This is the lower half of a hinged make-up tin, which carries everything else. Heights are from its underside, x from its middle.
- The lid has a 112.5 x 66.5 mm outline with 8.5 mm corners, and meets the base at 8 mm. Its front bows in 3.2 mm over 45 mm for a thumb, which needs a ledge on both halves.
- A 1.4 mm hinge wire, 89 mm long, lies 5 mm up and 1.6 mm inside the rear face. It must be held fast.
- Two lid knuckles, 28.6 mm wide and 1.1 mm in outer radius, turn on it at x = ±17. Their 0.35 mm tabs come down flush with the rear face.
- The lid must stop at 115 degrees and bring up to 200 N mm there.
- A 107.2 x 61.2 mm tray drops in and snaps under the rim, with 3 mm catches at x = ±25 in front and ±46.5 behind. Its rear edge is cut back 0.5 mm over the middle 89.4 mm, to clear the hinge.
- Steamy rooms; no sharp rim.
- 200,000 a year.

One steel sheet can be the box, the hinge eyes and the stop. I use 0.35 mm DC01, drawn in one hit, trimmed, pierced, stepped in from outside at front and rear, painted and curled.

The rim curls inward to 2.4 mm across. That buries the cut edge, clears the tray by 0.25 mm and gives its catches a lip. The thumb ledge is a step in the wall, 3.4 mm under the rim. It leaves the mouth 3.2 mm narrower than the box below, which would lock on the draw punch, so it is pressed in after the draw.

Along the rear, 63 mm of the curl is rolled to 0.85 mm radius and set in 0.7 mm, so the lid's tabs pass behind it with 0.35 mm to spare. Two 29 mm windows let the knuckles through with 0.2 mm of end play a side. Their sills are the stop: for 115 degrees they lie 1.6 x tan 57.5° = 2.5 mm below the wire's axis.

Three tabs of the curl, 10, 5 and 10 mm wide, are rolled 285 degrees round the wire. A small dent marks the crimp over the middle one.

The part in FreeCAD (millimetres):

```python
"""Base shell."""

from math import atan2, cos, radians, sin, sqrt, tan
import FreeCAD as App
import Part
from FreeCAD import Vector

LENGTH, WIDTH, CORNER_R, EDGE_R = 112.5, 66.5, 8.5, 2.3
BASE_H = 8
TIN = 0.35  # a heavy gauge, for the hinge and its stop
CURL_R, CURL_ANGLE = 1.2, 270
CURL_Z = BASE_H - CURL_R
RECESS_DEPTH, RECESS_R, RECESS_BLEND = 3.2, 70, 12
RECESS_END = sqrt(RECESS_DEPTH * (2 * (RECESS_R + RECESS_BLEND) - RECESS_DEPTH))
RECESS_STATIONS = [RECESS_END * k / 14 for k in range(-14, 15)]
LEDGE_DROP = 3.4  # from the rim to the thumb ledge
STEP_BLEND, STEP_RISE = 0.55, (1.3, 0.2)  # a step's rise where it runs out, and where it is deepest
ROLL_R, ROLL_ANGLE, ROLL_L, ROLL_TAPER, NECK_DROP = 0.85, 215, 63, 3, 2.35
ROLL_STEP = 2 * (CURL_R - ROLL_R)
DENT_L, DENT_R, DENT_DEPTH, DENT_TILT = 4.5, 0.7, 0.2, 40
AXIS_IN, AXIS_Z = 1.6, 5  # from the rear wall and from the floor
AXIS_Y = WIDTH / 2 - AXIS_IN
WIRE_D = 1.4
BORE_PLAY = 0.05
EYE_R, EYE_WRAP, EYE_W, BRIDGE_W = WIRE_D / 2 + TIN, 285, 10, 5
WIRE_L = ROLL_L + 2 * (ROLL_TAPER + EYE_W)
EYES = [((EYE_W - WIRE_L) / 2, EYE_W), (0, BRIDGE_W), ((WIRE_L - EYE_W) / 2, EYE_W)]
WINDOW_W = (ROLL_L - BRIDGE_W) / 2
KNUCKLE_R = EYE_R + BORE_PLAY
KNUCKLES = [side * (BRIDGE_W + WINDOW_W) / 2 for side in (-1, 1)]
LID_STOP, LINTEL_PLAY = 115, 0.3
SILL_Z, LINTEL_Z = AXIS_Z - AXIS_IN * tan(radians(LID_STOP) / 2), AXIS_Z + KNUCKLE_R + LINTEL_PLAY


def arc_points(x, y, radius, start, sweep):
    """Start, middle and end of an arc about (x, y)."""
    angles = [radians(start + sweep * t) for t in (0, 0.5, 1)]
    return [Vector(x + radius * cos(a), y + radius * sin(a), 0) for a in angles]


def arc(points):
    """Arc edge through three points."""
    return Part.Arc(*points).toShape()


def bezier(poles):
    """Bezier edge on its poles."""
    curve = Part.BezierCurve()
    curve.setPoles(poles)
    return curve.toShape()


def box(length, width, height, x=0, y=0, z=0):
    """Box centred on (x, y) that stands on z."""
    return Part.makeBox(length, width, height, Vector(x - length / 2, y - width / 2, z))


def block(length, width, height, corner, edge):
    """Round-cornered block with a rounded bottom edge."""
    solid = box(length, width, height)
    uprights = [e for e in solid.Edges if e.Vertexes[0].Z != e.Vertexes[1].Z]
    solid = solid.makeFillet(corner, uprights)
    bottom = min(solid.Faces, key=lambda face: face.CenterOfMass.z)
    return solid.makeFillet(edge, bottom.Edges)


def cup(length, width, height, corner, edge, sheet):
    """Drawn cup with straight walls."""
    cavity = block(length - 2 * sheet, width - 2 * sheet, height, corner - sheet, edge - sheet)
    return block(length, width, height, corner, edge).cut(cavity.translated(Vector(0, 0, sheet)))


def stepped_wall(plane, height, step, drop=LEDGE_DROP, roll=CURL_R, angle=CURL_ANGLE):
    """Section of a wall (x inward, y up) that steps in at drop under the rim and ends in a roll."""
    rise = STEP_RISE[0] + (STEP_RISE[1] - STEP_RISE[0]) * step / RECESS_DEPTH
    along, up = Vector(step, rise, 0).normalize(), Vector(0, 1, 0)
    skins = []
    for skin in (0, TIN):
        shift = skin * tan(atan2(step, rise) / 2)
        low = Vector(skin, height - drop - rise / 2 - shift, 0)
        high = low + Vector(step, rise, 0)
        knee = [low - up * (STEP_BLEND - shift), low, low + along * (STEP_BLEND - shift)]
        cove = [high - along * (STEP_BLEND + shift), high, high + up * (STEP_BLEND + shift)]
        curl = arc_points(step + roll, height - CURL_R, roll - skin, 180, -angle)
        skins.append([[plane.multVec(p) for p in points] for points in (knee, cove, curl)])
    (knee, cove, curl), (knee_in, cove_in, curl_in) = skins
    foot, foot_in = (plane.multVec(Vector(skin, EDGE_R, 0)) for skin in (0, TIN))
    return Part.Wire(
        [
            Part.makeLine(foot, knee[0]),
            bezier(knee),
            Part.makeLine(knee[2], cove[0]),
            bezier(cove),
            Part.makeLine(cove[2], curl[0]),
            arc(curl),
            Part.makeLine(curl[2], curl_in[2]),
            arc(curl_in[::-1]),
            Part.makeLine(curl_in[0], cove_in[2]),
            bezier(cove_in[::-1]),
            Part.makeLine(cove_in[0], knee_in[2]),
            bezier(knee_in[::-1]),
            Part.makeLine(knee_in[0], foot_in),
            Part.makeLine(foot_in, foot),
        ]
    )


def recess_at(x):
    """Depth of the thumb recess at x."""
    if abs(x) < RECESS_END * RECESS_R / (RECESS_R + RECESS_BLEND):
        return RECESS_DEPTH - RECESS_R + sqrt(RECESS_R**2 - x**2)
    return RECESS_BLEND - sqrt(RECESS_BLEND**2 - (RECESS_END - abs(x)) ** 2)


def front(x):
    """Section plane of the front wall at x."""
    turn = App.Rotation(Vector(0, 1, 0), Vector(0, 0, 1), Vector(1, 0, 0))
    return App.Placement(Vector(x, -WIDTH / 2, 0), turn)


def rear(x):
    """Section plane of the rear wall at x."""
    turn = App.Rotation(Vector(0, -1, 0), Vector(0, 0, 1), Vector(-1, 0, 0))
    return App.Placement(Vector(x, WIDTH / 2, 0), turn)


def shell(height):
    """Drawn half of the tin, with an inward curl and the thumb recess."""
    lift = Vector(0, 0, height - CURL_R)
    corner_x, corner_y = LENGTH / 2 - CORNER_R, WIDTH / 2 - CORNER_R
    front_corner = [p + lift for p in arc_points(corner_x, -corner_y, CORNER_R, -90, 90)]
    rear_corner = [p + lift for p in arc_points(corner_x, corner_y, CORNER_R, 0, 90)]
    half_rim = Part.Wire(
        [
            Part.makeLine(Vector(0, -WIDTH / 2, 0) + lift, front_corner[0]),
            arc(front_corner),
            Part.makeLine(front_corner[2], rear_corner[0]),
            arc(rear_corner),
            Part.makeLine(rear_corner[2], Vector(0, WIDTH / 2, 0) + lift),
        ]
    )
    plane = front(0)
    outer, inner = (
        [
            plane.multVec(p)
            for p in arc_points(CURL_R, height - CURL_R, CURL_R - skin, 180, -CURL_ANGLE)
        ]
        for skin in (0, TIN)
    )
    section = Part.Wire(
        [
            arc(outer),
            Part.makeLine(outer[2], inner[2]),
            arc(inner[::-1]),
            Part.makeLine(inner[0], outer[0]),
        ]
    )
    curl = half_rim.makePipeShell([section], True, False)
    curl = curl.fuse(curl.mirror(Vector(0, 0, 0), Vector(1, 0, 0)))
    opening = box(2 * RECESS_END, 6 * CURL_R, height, 0, -WIDTH / 2, EDGE_R)
    sections = [stepped_wall(front(x), height, recess_at(x)) for x in RECESS_STATIONS]
    recess = Part.makeLoft(sections, True, False, False, 8)
    return (
        cup(LENGTH, WIDTH, height - CURL_R, CORNER_R, EDGE_R, TIN)
        .fuse(curl)
        .cut(opening)
        .fuse(recess)
    )


def eye_section(x):
    """The tail of the base's curl, run on downward and rolled round the wire."""
    root = WIDTH / 2 - 2 * CURL_R
    outer, inner = (
        [Vector(x, p.x, p.y) for p in arc_points(AXIS_Y, AXIS_Z, EYE_R - skin, 180, EYE_WRAP)]
        for skin in (0, TIN)
    )
    tail, tail_in = Vector(x, root, CURL_Z), Vector(x, root + TIN, CURL_Z)
    return Part.Face(
        Part.Wire(
            [
                arc(outer),
                Part.makeLine(outer[2], inner[2]),
                arc(inner[::-1]),
                Part.makeLine(inner[0], tail_in),
                Part.makeLine(tail_in, tail),
                Part.makeLine(tail, outer[0]),
            ]
        )
    )


def dent(skin):
    """The punch that dents the middle of the roll, grown by skin."""
    end, radius = DENT_L / 2 + skin, DENT_R + skin
    left = arc_points(radius - end, 0, radius, 180, -90)
    right = arc_points(end - radius, 0, radius, 90, -90)
    profile = Part.Wire(
        [
            arc(left),
            Part.makeLine(left[2], right[0]),
            arc(right),
            Part.makeLine(right[2], left[0]),
        ]
    )
    punch = Part.Face(profile).revolve(Vector(0, 0, 0), Vector(1, 0, 0), 360)
    punch.translate(Vector(0, 0, ROLL_R + DENT_R - DENT_DEPTH))
    punch.rotate(Vector(0, 0, 0), Vector(1, 0, 0), DENT_TILT)
    return punch


def tight(x):
    """Section of the rear wall with the tight roll."""
    return stepped_wall(rear(x), BASE_H, ROLL_STEP, NECK_DROP, ROLL_R, ROLL_ANGLE)


roll_y = WIDTH / 2 - ROLL_STEP - ROLL_R
dented = Part.makeCylinder(
    ROLL_R - TIN / 2, 2 * DENT_L, Vector(-DENT_L, 0, 0), Vector(1, 0, 0)
).common(dent(TIN))

base = shell(BASE_H)

# The tight roll and its tapers
base = base.cut(box(ROLL_L + 2 * ROLL_TAPER, 6 * CURL_R, BASE_H, 0, WIDTH / 2, EDGE_R))
base = base.fuse(Part.Face(tight(-ROLL_L / 2)).extrude(Vector(ROLL_L, 0, 0)))
for side in (-1, 1):
    full = stepped_wall(rear(side * (ROLL_L / 2 + ROLL_TAPER)), BASE_H, 0)
    base = base.fuse(Part.makeLoft([tight(side * ROLL_L / 2), full], True, True))

# Windows for the knuckles and eyes for the wire
for x in KNUCKLES:
    base = base.cut(box(WINDOW_W, 2 * CURL_R, LINTEL_Z - SILL_Z, x, WIDTH / 2, SILL_Z))
for x, width in EYES:
    base = base.cut(
        box(width, 2 * CURL_R, CURL_Z - AXIS_Z, x, WIDTH / 2 - 2 * CURL_R, AXIS_Z)
    )
    base = base.fuse(eye_section(x - width / 2).extrude(Vector(width, 0, 0)))

# The crimping punch dents the roll over the middle eye
base = base.fuse(dented.translated(Vector(0, roll_y, CURL_Z)))
base = base.cut(dent(0).translated(Vector(0, roll_y, CURL_Z)))

result = base.removeSplitter()
Part.show(result)
```
